- Turning carrier for a mop's clip-on water tank. Datum: its axis, with z = 0 where the tank's top meets it.
- Metal hub at the centre, to be held for good: hexagon 16 mm across flats from z = 2 to 10.5, with a 12.8 mm neck above. Its foot, 12.8 mm across at z = 0, stays bare: a screw with a 12 mm washer clamps it from below.
- The tank is a ring, 150 mm outside, with a 100 mm well 9.6 mm deep. Three coned 8 mm pegs at radius 39 (60, 180, 300 degrees) rise 7 mm above z = 0. Three sprung hooks, 8 mm wide, at radius 44 (0, 120, 240 degrees) catch outward on a face at z = 2.5.
- The tank is fitted blind from below, in any of three positions. Its stopper stands proud at radius 61, at 90 degrees, within 40 x 15 mm.
- Fixed parts above leave 7.4 mm out to radius 66 and 6.5 mm beyond, apart from a 34 mm hole round the axis, whose collar hangs down to z = 7.1. In the hole a fixed nose, 21 mm across, ends at z = 14. Splashes must not reach that hole.
- Loads: 40 N from the floor, 78 mm from the axis; 1 N m torque.
- 120,000 a year.

The load tilts the plate by 40 N x 78 mm = 3.1 N m while it is wet, so stiffness and low water uptake decide: glass-filled PBT, moulded round the hub so that the hexagon can't slip.

The disc is 146 mm across and 2.5 mm thick. Twelve ribs on each side carry the bending to a 21.5 mm boss. Those below are 8 mm deep at the boss and end at radius 34, clear of the ring that pegs and hooks sweep while the tank is turned into place.

Blind fitting works in stages. A hoop, 9 mm deep, enters the tank's well first and centres it. The pegs then ride on the flat underside until they drop into 8.4 mm holes with funnelled mouths. The hook slots are 13 mm long for 8 mm hooks, so the pegs alone set the angle.

Three 40 x 15 mm openings clear the stopper in every position. A collar on the upper side rises inside the fixed one and turns splashes away.

The part in build123d (millimetres):

```python
"""Rotating plate. Z is its axis and points up; the brief's z = 0 lies at PLATE_Z = 19.5 here."""

import functools
import math
from build123d import *

WALL, DRAFT, SLIGHT = 2.5, 1, 0.6  # slight: the draft of the radial ribs
PILE_T, FILLING_T, BACKING_T = 3, 3, 1
RIM_PROUD = 0.5
BACKING_Z = RIM_PROUD + PILE_T + FILLING_T
TANK_WELL_D = 100
TANK_H = 12
TANK_Z = BACKING_Z + BACKING_T
FILLER_R = 61
PLATE_D, PLATE_RIB, PLATE_RIB_UP, PLATE_RIB_DOWN, BOSS_D, BOSS_TOP = 146, 1.8, 3.5, 8, 21.5, 32
PLATE_Z = TANK_Z + TANK_H
PLATE_TOP = PLATE_Z + WALL
HOOP_REACH = 9
HOOK_R = 44
HOOK_W = 8
HOOK_ANGLES = (0, 120, 240)
PEG_R = 39
PEG_D = 8
PEG_ANGLES = (60, 180, 300)
HUB_AF, HUB_NECK, HUB_FACE, HUB_COVER = 16, 12.8, 10.2, 2
WORM_Z = 51
BOX_ROOM = 8
BEARING_W = 5
HUB_TOP = WORM_Z - BOX_ROOM - BEARING_W


def polar(radius, angle):
    return radius * math.cos(math.radians(angle)), radius * math.sin(math.radians(angle))


def cone(x, y, root, tip, d, draft=DRAFT):
    """A boss or a cored hole along Z: d across at its tip, growing toward its root."""
    high, plane = abs(tip - root), Plane((x, y, root), x_dir=(1, 0, 0), z_dir=(0, 0, tip - root))
    if not draft:
        return Solid.make_cylinder(d / 2, high, plane)
    return Solid.make_cone(d / 2 + high * math.tan(math.radians(draft)), d / 2, high, plane)


def slab(x, y, root, tip, length, width, angle=0, corner=0, draft=DRAFT):
    """A rib, pad or pocket along Z: length by width at its root, tapering toward its tip."""
    outline = Face.make_rect(length, width)
    if corner:
        outline = outline.fillet_2d(corner, outline.vertices())
    face = Plane((x, y, root), x_dir=(*polar(1, angle), 0), z_dir=(0, 0, tip - root)) * outline
    return Solid.extrude_taper(face, (0, 0, tip - root), draft) if draft else Solid.extrude(face, (0, 0, tip - root))


def hoop(x, y, root, tip, bore, wall, draft=DRAFT):
    """A round rib: its bore and wall are those at the tip."""
    lean = abs(tip - root) * math.tan(math.radians(draft))
    corners = [(bore / 2 - lean, root), (bore / 2 + wall + lean, root), (bore / 2 + wall, tip), (bore / 2, tip)]
    return Pos(x, y) * turned(corners)


def lead_in(x, y, mouth, way, d, size=0.4):
    """The chamfer at the mouth of a hole that runs in along way."""
    return cone(x, y, mouth, mouth + way * size, d, 45)


def tipped(solid, way, size=0.5):
    """A post, pin or tongue with a lead-in chamfer at its upper (1) or lower (-1) end."""
    return solid.chamfer(size, None, solid.faces().sort_by(Axis.Z)[-1 if way > 0 else 0].edges())


def fin(corners, thickness, root):
    """A rib that stands on the plane z = root: its outline in X and Z, with draft on both sides."""
    lean = math.tan(math.radians(SLIGHT))
    sides = [Wire.make_polygon([(x, s * (thickness / 2 - abs(z - root) * lean), z) for x, z in corners]) for s in (1, -1)]
    return Solid.make_loft(sides, ruled=True)


def turned(corners):
    """A round body about Z, from the radii and heights of its outline."""
    return Solid.revolve(Face(Wire.make_polygon([(r, 0, z) for r, z in corners])), 360, Axis.Z)


def hub_key(z0, z1):
    """The hexagon by which the plate holds its hub."""
    with BuildPart() as key:
        with BuildSketch(Plane.XY.offset(z0)) as outline:
            RegularPolygon(HUB_AF / 2, 6, major_radius=False)
            fillet(outline.vertices(), 2)
        extrude(amount=z1 - z0)
    return key.part


def hub_body():
    low, high, neck, face = PLATE_Z + HUB_COVER, BOSS_TOP - HUB_COVER, HUB_NECK / 2, HUB_FACE / 2
    with BuildPart() as body:
        add(hub_key(low, high))
        add(turned([(0, PLATE_Z), (neck, PLATE_Z), (neck + 0.3, low), (neck, low), (neck, HUB_TOP - 0.8), (neck - 0.15, HUB_TOP - 0.8), (face, HUB_TOP), (0, HUB_TOP)]))
    return body.part


@functools.cache
def make_rotating_plate():
    crest, keel, ring, rim = PLATE_TOP + PLATE_RIB_UP, PLATE_Z - PLATE_RIB_DOWN, TANK_WELL_D / 2 - 1, PLATE_D / 2 - 1
    boss, reach = BOSS_D / 2 - 1, PEG_R - PEG_D / 2 - 1
    with BuildPart() as plate:
        add([cone(0, 0, PLATE_Z, PLATE_TOP, PLATE_D), cone(0, 0, PLATE_TOP, BOSS_TOP, BOSS_D), hoop(0, 0, PLATE_Z, keel - 0.5, BOSS_D - 4.4, 2)])
        # Splash collar, ring ribs, and the hoop that centres the tank
        add([hoop(0, 0, PLATE_TOP, BOSS_TOP - 1, 26.4, 1.4), hoop(0, 0, PLATE_TOP, crest + 0.2, 2 * ring - 1.6, 1.6), hoop(0, 0, PLATE_TOP, PLATE_TOP + 2.2, PLATE_D - 3.6, 1.5)])
        add(tipped(hoop(0, 0, PLATE_Z, PLATE_Z - HOOP_REACH, TANK_WELL_D - 4, 1.6), -1))
        # Ribs against the floor's tilting moment; those below end short of the ring that the tank's pegs and hooks sweep
        inner = [(boss, PLATE_TOP), (boss, BOSS_TOP - 2), (13.9, BOSS_TOP - 2), (13.9, crest), (ring, crest)]
        below = fin([(boss, PLATE_Z), (boss, keel), (boss + 4, keel), (reach - 0.5, PLATE_Z - 2), (reach, PLATE_Z)], PLATE_RIB, PLATE_Z)
        for angle in range(15, 360, 30):
            outer = [(rim, PLATE_TOP + 2), (rim, PLATE_TOP)] if angle % 120 < 60 else [(ring, PLATE_TOP)]
            add([fin(inner + outer, PLATE_RIB, PLATE_TOP).rotate(Axis.Z, angle), below.rotate(Axis.Z, angle)])
        with BuildSketch(Plane.XY.offset(PLATE_Z)):
            with PolarLocations(FILLER_R, 3, 90):
                SlotOverall(40, 15, rotation=90)
        extrude(amount=WALL, mode=Mode.SUBTRACT)
        # Funnelled holes for the pegs, and funnelled slots that are longer than the hooks
        for angle in PEG_ANGLES:
            add([cone(*polar(PEG_R, angle), PLATE_Z, PLATE_TOP, PEG_D + 0.4, 0), lead_in(*polar(PEG_R, angle), PLATE_Z, 1, PEG_D + 0.4, 0.8)], mode=Mode.SUBTRACT)
        slot = [slab(HOOK_R - 1.6, 0, PLATE_Z, PLATE_TOP, 3.2, HOOK_W + 5, draft=0), slab(HOOK_R - 1.6, 0, PLATE_Z, PLATE_Z + 1.2, 4.4, HOOK_W + 6.2, draft=30)]
        add([room.rotate(Axis.Z, angle) for angle in HOOK_ANGLES for room in slot], mode=Mode.SUBTRACT)
        add(hub_body(), mode=Mode.SUBTRACT)
    return plate.part


result = make_rotating_plate()
```
